This is the moving part of a breaker's instant release. On a short circuit the coil lifts it, and the plastic striker on top of it hits the trip lever.

Measured upwards from the inside floor of its guide tube:

- Guide tube: bore 4.2 mm at the floor, slightly wider above.
- Yoke: its lower leg surrounds the tube from -0.15 to 0.75 mm and feeds flux into the plunger.
- Fixed core: ring-shaped face at 11.3 mm, 4.2 mm outside and 2.5 mm inside. Stroke to it: 3.7 mm.
- Striker: its foot, 2.48 mm across and 1.5 mm high, starts at 4.6 mm and must be held firmly.
- Return spring: 2.3 mm outside, stands on the striker's foot and pushes down with 1.1 N at rest.
- Coil: four turns, 50 Hz. The plunger must stay down at 315 A and lift by 630 A.
- Quantity: 1,000,000 a year, two in each breaker.

The pull has to fall on the right side of a 1.1 N spring, and the plunger's face area sets it. At the crest of 315 A the coil gives 4 x 445 = 1,780 ampere-turns, or about 0.6 T across 3.7 mm. On a ring 4 mm outside and 2.4 mm inside, 8 mm², that is 1.2 N at the crest and 0.6 N on average, so the spring holds. At 630 A the average is four times as much, 2.3 N, and the plunger lifts.

Its 7.6 mm length leaves the 3.7 mm stroke and keeps the lower end inside the yoke's leg at rest. A diameter of 4 mm leaves 0.1 mm a side in the tube.

The 2.4 mm bore is 3 mm deep. The striker's foot is pressed into the lower half, and the upper half keeps the spring centred.

Soft C10C wire carries flux well and is cold headed to this shape, bore included, then zinc plated.

The model, in build123d:

```python
"""Plunger."""

from build123d import *

PRESS = 0.015
PIN_D = 2
STUD_L, STUD_HEAD, STUD_HEAD_H = 6, 3.2, 1.9
TUBE_BORE = 4.2
TUBE_SEAT = 4.5
TUBE_Z = (35.6, 53.65)
TUBE_FLOOR = 1.2
PLUNGER_L = 7.6
STROKE = 3.7
CORE_FLANGE = (7, 0.9)
CORE_BORE = 2.5
STRIKER_D = 1.5
PLUNGER_BORE = (2.4, 3)
TRIP_PAD = (-43.5, -42.1)
BOBBIN_Y = -33.7
BOBBIN_L = 14
ARMATURE_D = 4.5
ARMATURE_L = 15
ARMATURE_HEAD = (7.6, 1.3)
ARMATURE_STROKE = 2.6
CONE = 1.5
BOBBIN_BORE = ARMATURE_D + 0.3
FRAME_T = 1.21
FRAME_Y = (BOBBIN_Y - FRAME_T, BOBBIN_Y + BOBBIN_L + FRAME_T + 0.1)
POLE_L = FRAME_Y[1] - TRIP_PAD[0] - ARMATURE_L - ARMATURE_STROKE
PLUNGER_Z = TUBE_Z[0] + TUBE_FLOOR
CORE_Z = PLUNGER_Z + PLUNGER_L + STROKE


def shape(points):
    with BuildSketch(mode=Mode.PRIVATE) as sketch:
        with BuildLine():
            Polyline(points, close=True)
        make_face()
    return sketch.sketch


CORE_L = TUBE_Z[1] - CORE_Z
ROUNDS = {
    "stud": [(0, -STUD_HEAD_H), (STUD_HEAD / 2, -STUD_HEAD_H), (STUD_HEAD / 2, 0), (PIN_D / 2, 0), (PIN_D / 2, STUD_L - 0.3), (PIN_D / 2 - 0.2, STUD_L), (0, STUD_L)],
    "plunger": [(0, 0), (TUBE_BORE / 2 - 0.1, 0), (TUBE_BORE / 2 - 0.1, PLUNGER_L), (PLUNGER_BORE[0] / 2, PLUNGER_L),
                (PLUNGER_BORE[0] / 2, PLUNGER_L - PLUNGER_BORE[1]), (0, PLUNGER_L - PLUNGER_BORE[1])],
    "core": [(CORE_BORE / 2, 0), (TUBE_BORE / 2, 0), (TUBE_BORE / 2, CORE_L - 3), (TUBE_SEAT / 2 + PRESS, CORE_L - 2.7),
             (TUBE_SEAT / 2 + PRESS, CORE_L), (CORE_FLANGE[0] / 2, CORE_L), (CORE_FLANGE[0] / 2, CORE_L + CORE_FLANGE[1]),
             (STRIKER_D / 2 + 0.1, CORE_L + CORE_FLANGE[1]), (STRIKER_D / 2 + 0.1, CORE_L - 1.4), (CORE_BORE / 2, CORE_L - 1.4)],
    "armature": [(0, -ARMATURE_HEAD[1]), (ARMATURE_HEAD[0] / 2, -ARMATURE_HEAD[1]), (ARMATURE_HEAD[0] / 2, 0), (ARMATURE_D / 2, 0), (ARMATURE_D / 2, ARMATURE_L),
                 (ARMATURE_D / 2 - CONE, ARMATURE_L + CONE), (0, ARMATURE_L + CONE)],
    "trip core": [(0, -1.3), (3.3, -1.3), (3.3, 0), (BOBBIN_BORE / 2 + PRESS, 0), (BOBBIN_BORE / 2 + PRESS, 4), (BOBBIN_BORE / 2 - 0.05, 4.3),
                  (BOBBIN_BORE / 2 - 0.05, POLE_L), (ARMATURE_D / 2, POLE_L), (ARMATURE_D / 2 - CONE, POLE_L - CONE), (0, POLE_L - CONE)],
}
profile = ROUNDS["plunger"]
axis = Axis.Z

with BuildPart() as piece:
    with BuildSketch(Plane.XZ):
        add(shape(profile))
    revolve(axis=axis)

result = piece.part
```
